The outside of a mains cord's equipment end has to enter an inlet 29 x 21 mm and 19.5 mm deep, and serve as the handle. It is formed over a finished core. Measured from the mating face, a hollow rigid housing runs from 1.5 to 28 mm, 24.4 x 17 mm in front and 26.8 x 19.4 mm at the back, with three slot frames that reach the face. A rigid holder, 25 x 17.6 mm, follows to 31 mm, then a PVC filling, at most 24.6 mm wide, to 50 mm, and an 11 mm PVC-jacketed cable leaves from there.

Fingers pull with up to 60 N and the cord with up to 100 N. Neighbours limit the end to 36 x 28 mm and 80 mm length, and the housing stands no more than 10 MPa of moulding pressure. Indoor use, 200,000 a year.

Flexible PVC of about 90 Shore A fuses to the jacket and the filling, and it should fill at low pressure; the first shots must confirm 10 MPa. Two mould halves part along the narrow sides, and an end block forms the nose.

- **Nose:** 28 x 20 mm at its root and 20 mm long, so it meets the inlet's floor before the shoulder reaches the rim. Play is 1 mm overall. The skin round the housing here is about 1.3 mm at its thinnest.
- **Grip:** 30.5 x 23.5 mm, with a waist of 24 x 20 mm at 38 mm. A ridge of 26 x 23 mm behind it gives the fingers 1 to 1.5 mm to pull on.
- **Tail:** tapers from 17 to 15 mm and ends at 68 mm. Three rows of 1.3 mm slots reach the jacket, with 4 mm bridges a quarter turn apart, so it bends in both directions. The slots open along the mould's pull.

CAD program (CadQuery, mm):

```python
"""Connector body."""

from math import cos, radians, sin, tan
import cadquery as cq

DRAFT = 0.6
SIDE_DRAFT = 2  # the grips' narrow sides, from their parting
POLE_PITCH, EARTH_OFFSET = 13, 8
NOSE_W, NOSE_H, NOSE_R, NOSE_L, NOSE_EDGE = 28, 20, 4, 20, 0.5
SLOT_W, EARTH_SLOT_W, SLOT_H = 6.4, 7, 2.7  # at their narrowest
CORD_D = 11
CORE_D = 3.9
WIRE_D = 2.4
LAY_ANGLE = {"Line": 30, "Neutral": 150, "Earth": 270}
FAN_START, JACKET_END, SPLAY_R = 32, 45, 3  # the cores fan out between these
EARTH_BOW = 1.6  # slack, so that a pull comes on line and neutral before earth
GRIP_W, SHOULDER_R = 30.5, 0.8
CONNECTOR_GRIP = [*((z, GRIP_W, 23.5, 3.5) for z in (NOSE_L + SHOULDER_R, 24, 27, 28.5, 30)), (32.5, 30, 23, 3.5),
                  (35, 27.5, 21.5, 3.3), (38, 24, 20, 3), (40.5, 25, 22, 2.6),
                  (42.5, 26, 23, 2.6), (44, 26, 23, 2.6), (45.5, 24.5, 21.5, 2.8)]
GRIP_BACK = (48, 15, 14.5, 6)
PANEL_Z, PANEL_L, PANEL_W, RELIEF_DEPTH = 24.5, 5, 19, 0.25
RIB_Z, RIB_PITCH, RIB_COUNT, RIB_GAP, RIB_L, RIB_TAPER = 28.5, 1.1, 9, 0.5, 16, 0.7
TAIL_ROOT, TAIL_END, TAIL_ROOT_D, TAIL_TIP_D, TAIL_EDGE = 46, 68, 17, 15, 1
TAIL_SLOT_Z, TAIL_SLOT_PITCH, TAIL_SLOT_W, TAIL_SLOT_R, TAIL_BRIDGE = 52.5, 4.7, 1.3, 0.5, 4
CONNECTOR_INNER = [(31, 24.6, 15, 3), (35, 24.6, 15, 3), (38, 20, 15, 3), (44, 20, 17, 3)]
INNER_NECK = [(z, 13.6, 13.6, 6) for z in (48, 50)]
GROOVE_Z, GROOVE_W, GROOVE_SIDE, GROOVE_MIDDLE = (28, 32, 36, 40), 2, 5.8, 3.4
SPINE_X = -3.9
WIRE_X = SPINE_X + WIRE_D / 2
FRAME = 1.4  # the housing shows as a frame round each slot
SKIN = 1.5
HOUSING_END = 28
HOLDER_T = 3
HOUSING_W, HOUSING_H, HOUSING_R = 25, 17.6, 2.5
BAND_Z, BAND_T = 22, 0.9  # behind the nose the walls are thicker, against the melt
POCKET_Z = 4.5
KEY_W, KEY_H, KEY_L = 2.6, 7.5, 13
GATE_W, STUB_H = 2.4, 0.5  # a trimmed gate leaves a stub up to this high
GATES = {
    "housing": ((HOUSING_W / 2 + BAND_T, HOUSING_H / 4, HOUSING_END), -1.5, 0),
    "holder": ((HOUSING_W / 2, 0, HOUSING_END), 0, 1.5),
    "cap": ((HOUSING_W / 2, (EARTH_OFFSET + GATE_W) / 2, HOUSING_END), 0, 1.5),
    "connector inner": ((CONNECTOR_INNER[0][1] / 2, 0, sum(GROOVE_Z[1:3]) / 2), -0.9, 0.3),  # far enough ahead of the waist for 1 mm of skin over its stub
}
POLES = {"Line": (POLE_PITCH / 2, EARTH_OFFSET / 2), "Neutral": (-POLE_PITCH / 2, EARTH_OFFSET / 2), "Earth": (0, -EARTH_OFFSET / 2)}
SLOT = {"Line": SLOT_W, "Neutral": SLOT_W, "Earth": EARTH_SLOT_W}


def level(z, x=0, y=0):
    return cq.Workplane("XY", origin=(x, y, z))


def drafted(plane, w, h, length, r=0, taper=DRAFT):
    """A rectangle, its corners rounded by r, extruded with draft."""
    inset = abs(length) * tan(radians(taper))
    near = cq.Sketch().rect(w, h)
    far = cq.Sketch().rect(w - 2 * inset, h - 2 * inset)
    if r:
        near = near.vertices().fillet(r)
        far = far.vertices().fillet(r - inset)
    return plane.placeSketch(near, far.moved(cq.Location(cq.Vector(0, 0, length)))).loft(ruled=True)


def fan(pole):
    """A core's middle line from behind its crimp to the jacket."""
    x, y = POLES[pole]
    angle = radians(LAY_ANGLE[pole])
    start = cq.Vector(x + WIRE_X, y, FAN_START)
    end = cq.Vector(SPLAY_R * cos(angle), SPLAY_R * sin(angle), JACKET_END)
    middle = (start + end) * 0.5 + cq.Vector(EARTH_BOW if pole == "Earth" else 0, 0, 0)
    return cq.Edge.makeSpline([start, middle, end], tangents=[cq.Vector(0, 0, 1)] * 2,
                              parameters=[start.z, middle.z, end.z], scale=False)


def cord_end():
    """The jacket's end and the three insulated cores that leave it."""
    start = HOUSING_END + HOLDER_T
    end = level(JACKET_END).circle(CORD_D / 2).extrude(TAIL_END - JACKET_END)
    for pole, (x, y) in POLES.items():
        end = end.union(level(FAN_START, x + WIRE_X, y).circle(CORE_D / 2).sweep(fan(pole)))
        end = end.union(level(start, x + WIRE_X, y).circle(CORE_D / 2).extrude(FAN_START - start))
    return end


def section(z, w, h, r):
    """A rounded rectangle whose narrow sides lean away from the parting."""
    x = w / 2 - h / 2 * tan(radians(SIDE_DRAFT))
    points = [(w / 2, 0), (x, h / 2), (-x, h / 2), (-w / 2, 0), (-x, -h / 2), (x, -h / 2)]
    outline = cq.Face.makeFromWires(cq.Wire.makePolygon([cq.Vector(px, py, z) for px, py in points], close=True))
    return outline.fillet2D(r, [v for v in outline.Vertices() if abs(v.Y) > 1]).outerWire()


def loft(rows, ruled=False):
    return cq.Workplane(obj=cq.Solid.makeLoft([section(*row) for row in rows], ruled))


def gate(name):
    """The room that a gate's stub takes in the next mould, where the body closes over it."""
    (x, y, z), z0, z1 = GATES[name]
    return level(z + z0, x - 0.1, y).box(STUB_H + 0.1, GATE_W, z1 - z0, centered=(False, True, False))


def inner_form():
    form = loft(CONNECTOR_INNER + INNER_NECK, ruled=True)
    for z in GROOVE_Z[1:]:
        for x in (-GROOVE_SIDE - NOSE_W / 2, GROOVE_SIDE + NOSE_W / 2):  # on each side of the earth core
            form = form.cut(drafted(cq.Workplane("XZ", origin=(x, 0, z)), NOSE_W, GROOVE_W, NOSE_H / 2, taper=-DRAFT))
        if z < GROOVE_Z[-1]:  # between line and neutral
            form = form.cut(drafted(cq.Workplane("ZX", origin=(WIRE_X / 2, 0, z)), GROOVE_W, GROOVE_MIDDLE, NOSE_H / 2, taper=-DRAFT))
    return form


def tail():
    """Bend relief: three rows of slots down to the jacket, their bridges a quarter turn apart."""
    cone = cq.Solid.makeCone(TAIL_ROOT_D / 2, TAIL_TIP_D / 2, TAIL_END - TAIL_ROOT, pnt=cq.Vector(0, 0, TAIL_ROOT))
    relief = cq.Workplane(obj=cone).faces(">Z").edges().fillet(TAIL_EDGE)
    for row in range(3):
        z = TAIL_SLOT_Z + row * TAIL_SLOT_PITCH
        if row == 1:
            x = (TAIL_ROOT_D + TAIL_BRIDGE) / 2
            slots = [drafted(cq.Workplane("ZX", origin=(side * x, 0, z)), TAIL_SLOT_W, TAIL_ROOT_D, TAIL_ROOT_D / 2, TAIL_SLOT_R, -DRAFT)
                     for side in (-1, 1)]
        else:
            slot = drafted(cq.Workplane("ZX", origin=(0, TAIL_BRIDGE / 2, z)), TAIL_SLOT_W, 2 * TAIL_ROOT_D, TAIL_ROOT_D / 2, taper=-DRAFT)
            slots = [slot.faces("<Y").edges("|X").fillet(TAIL_SLOT_R)]
        for slot in slots:
            relief = relief.cut(slot.mirror("XZ", union=True))
    return relief


def grip():
    """Waisted grip with a rating panel and cross ribs on each wide face, and its tail."""
    rows = CONNECTOR_GRIP
    # round shoulder behind the nose
    z, w, h, r = rows[0]
    arc = [(SHOULDER_R * sin(radians(a)), SHOULDER_R * (1 - cos(radians(a)))) for a in (90, 45, 0)]
    shoulder = loft([(z - ahead, w - 2 * inset, h - 2 * inset, r - inset) for ahead, inset in arc])
    form = loft(rows).union(shoulder).union(loft([rows[-1], GRIP_BACK]))

    profile = cq.Workplane("ZX").moveTo(PANEL_Z, 0).rect(PANEL_L, PANEL_W)
    for k in range(RIB_COUNT):
        profile = profile.moveTo(RIB_Z + k * RIB_PITCH, 0).rect(RIB_GAP, RIB_L - k * RIB_TAPER)
    relief = profile.extrude(NOSE_H).cut(form.translate((0, -RELIEF_DEPTH, 0)))
    return form.cut(relief).cut(relief.mirror("XZ")).union(tail())


def housing_form():
    """The housing as the later moulds see it: their end blocks hold it by three blades that fill its slots."""
    form = drafted(level(HOUSING_END), HOUSING_W, HOUSING_H, SKIN - HOUSING_END, HOUSING_R)
    band = drafted(level(HOUSING_END), HOUSING_W + 2 * BAND_T, HOUSING_H + 2 * BAND_T, BAND_Z - HOUSING_END, HOUSING_R + BAND_T)
    form = form.union(band)
    for pole, (x, y) in POLES.items():
        form = form.union(level(0, x, y).rect(SLOT[pole] + 2 * FRAME, SLOT_H + 2 * FRAME).extrude(POCKET_Z))
    # key for the body's PVC
    key = drafted(level(SKIN + KEY_L, 0, HOUSING_H / 2), KEY_W, 2 * KEY_H, -KEY_L, KEY_W / 3, -DRAFT)
    return form.cut(key)


def holder_form():
    return drafted(level(HOUSING_END), HOUSING_W, HOUSING_H, HOLDER_T, HOUSING_R)


def connector_insert():
    """All that the connector body is moulded over."""
    insert = housing_form().union(holder_form()).union(inner_form()).union(cord_end())
    for name in GATES:
        insert = insert.union(gate(name))
    return insert


body = drafted(level(NOSE_L), NOSE_W, NOSE_H, -NOSE_L, NOSE_R).faces("<Z").edges().fillet(NOSE_EDGE)
body = body.union(grip()).cut(connector_insert())

result = body
```
